The foamed door of a laboratory refrigerator needs an edge member down the hinge side of its rear face, to join the steel outer pan to the steel inner panel with little heat flow between a 30 °C room and a 2 °C chamber, and to hold a push-in magnetic gasket. Measured in from the door's side and forward from its rear plane, the pan's inner face is 0.8 mm in, the 0.8 mm panel begins 25 mm in and 1.5 mm deep, and the gasket's dart is centred 18 mm in and reaches 6 mm deep, with barbs 4.8 mm wide that fold to 2.3 mm. The door is 1,437 mm high, the gasket's seat must run on round square corners into the top and bottom members, foam is poured behind, the face is wiped with detergent or 70% ethanol, and 3,000 are needed a year.

Steel between pan and panel would be a heat bridge, so a PVC profile spans the 24.2 mm between them. The section is constant over the door's height, which suits extrusion, and every wall is 1.5 mm so that it cools evenly.

The face is 37.2 mm wide. It laps 13 mm over the panel's edge, which gives a bonding surface, and a lip 4 mm deep lies along the pan's side.

The gasket's groove has a 3 mm mouth. The barbs fold to 2.3 mm to pass it, then open behind the 1.5 mm lips and catch by (4.8 - 3) / 2 = 0.9 mm on each side. Inside, the groove is 7 mm wide and ends 6.5 mm below the face, 0.5 mm beyond the dart's tip. Its closed back keeps the foam out; an open one would fill, and the dart could not go in.

Both ends are sawn at 45°, so that face and groove continue round the corners.

The model, in OpenSCAD:

```openscad
// Door stile.

$fn = 96;

T = 0.8;
DOOR_FOOT = 83;
DOOR_TOP = 1520;
DOOR_H = DOOR_TOP - DOOR_FOOT;

DOOR_FRAME = [[T, 0], [T, -4], [2.3, -4], [2.3, -1.5], [13, -1.5], [13, -8], [23, -8], [23, -1.5], [38, -1.5], [38, 0],
              [19.5, 0], [19.5, -1.5], [21.5, -1.5], [21.5, -6.5], [14.5, -6.5], [14.5, -1.5], [16.5, -1.5], [16.5, 0]];

module stile(section, length) {
    intersection() {
        rotate([90, 0, 90])
            linear_extrude(height = length, center = true)
                polygon(section);
        // 45 degree mitres at both ends
        linear_extrude(height = 40, center = true)
            polygon([[-length / 2 - 1, -1], [length / 2 + 1, -1], [0, length / 2]]);
    }
}

stile(DOOR_FRAME, DOOR_H);
```
